A rod antenna has to stand on a rover's thin deck and survive branches. Design the foot between them. Datum: the antenna's axis, on the deck.

- Antenna: M16 x 1.5 stub, 34 mm long, which screws in from above, its thread bedded in polyurethane sealant against the rain; its cable leaves downward.
- Deck: 3 mm aluminium with a 17 mm hole on the axis and three M4 screws on a 53 mm circle, under sealing washers of 9 mm diameter. A 1 mm rubber gasket lies between.
- Side pull: 50 N at the rod's tip, 287 mm above the deck.
- Rain and splash; no water may get in.
- 80 a year.

The side pull makes 50 x 0.287 = 14.4 N m. On a wide foot that is easy to hold: if it tips about its 34 mm edge radius, the farthest screw pulls about 190 N, little for an M4.

The foot is 68 mm across and 8 mm thick. That leaves 5 mm of metal outside the 4.5 mm screw holes and covers the gasket.

Above it a cone rises to 24 mm, which gives the stub 24 mm of thread, one and a half diameters. The cone starts at 44 mm diameter, just where the sealing washers end, and narrows to 26 at the top.

All this is round, so it is turned from 6061-T6 bar and tapped through; only the three holes are drilled in a jig. A casting would need a pattern for 80 pieces and still have to be threaded. Powder coat protects it from the weather.

CAD program (build123d, mm):

```python
"""Antenna base. z = 0 is its underside, which lies on the squeezed gasket, 0.8 above the deck."""

import math
from build123d import *

CLEAR = {3: 3.4, 4: 4.5, 5: 5.5, 6: 6.6, 8: 9, 10: 11}  # clearance holes, ISO 273
EDGE_BREAK = 0.5  # on turned pieces
BASE_D, BASE_T, BASE_H, BASE_PCD, BASE_THREAD = 68, 8, 24, 53, (16, 1.5)
Z = Vector(0, 0, 1)
UP = (Align.CENTER, Align.CENTER, Align.MIN)
CUT = Mode.SUBTRACT


def ring_of(pcd, count, start=0):
    return [(pcd / 2 * math.cos(a), pcd / 2 * math.sin(a)) for a in (math.radians(start + 360 * k / count) for k in range(count))]


def pegs(points, way, d, length, mode=Mode.ADD):
    with Locations(*[Plane(Vector(p), z_dir=way) for p in points]):
        Cylinder(d / 2, length, align=UP, mode=mode)


def holes(points, way, d, depth):
    pegs(points, way, d, depth, CUT)


def turned(profile, mode=Mode.ADD):
    """Revolves (radius, z) points about z."""
    with BuildSketch(Plane.XZ) as s:
        Polygon(*profile, align=None)
    revolve(s.sketch, Axis.Z, mode=mode)


def on_level(points, z, about=(0, 0)):
    return [(about[0] + x, about[1] + y, z) for x, y in points]


BASE_HOLES = ring_of(BASE_PCD, 3, 90)
BASE_PROFILE = [(BASE_D / 2 - EDGE_BREAK, 0), (BASE_D / 2, EDGE_BREAK), (BASE_D / 2, BASE_T - 1), (BASE_D / 2 - 1, BASE_T), (22, BASE_T), (13, BASE_H)]

with BuildPart() as p:
    r = BASE_THREAD[0] / 2
    turned([(r, 0), *BASE_PROFILE, (r + EDGE_BREAK, BASE_H), (r, BASE_H - EDGE_BREAK)])  # M16 x 1.5 for the antenna's bulkhead stub
    holes(on_level(BASE_HOLES, 0), Z, CLEAR[4], BASE_T)

result = p.part
```
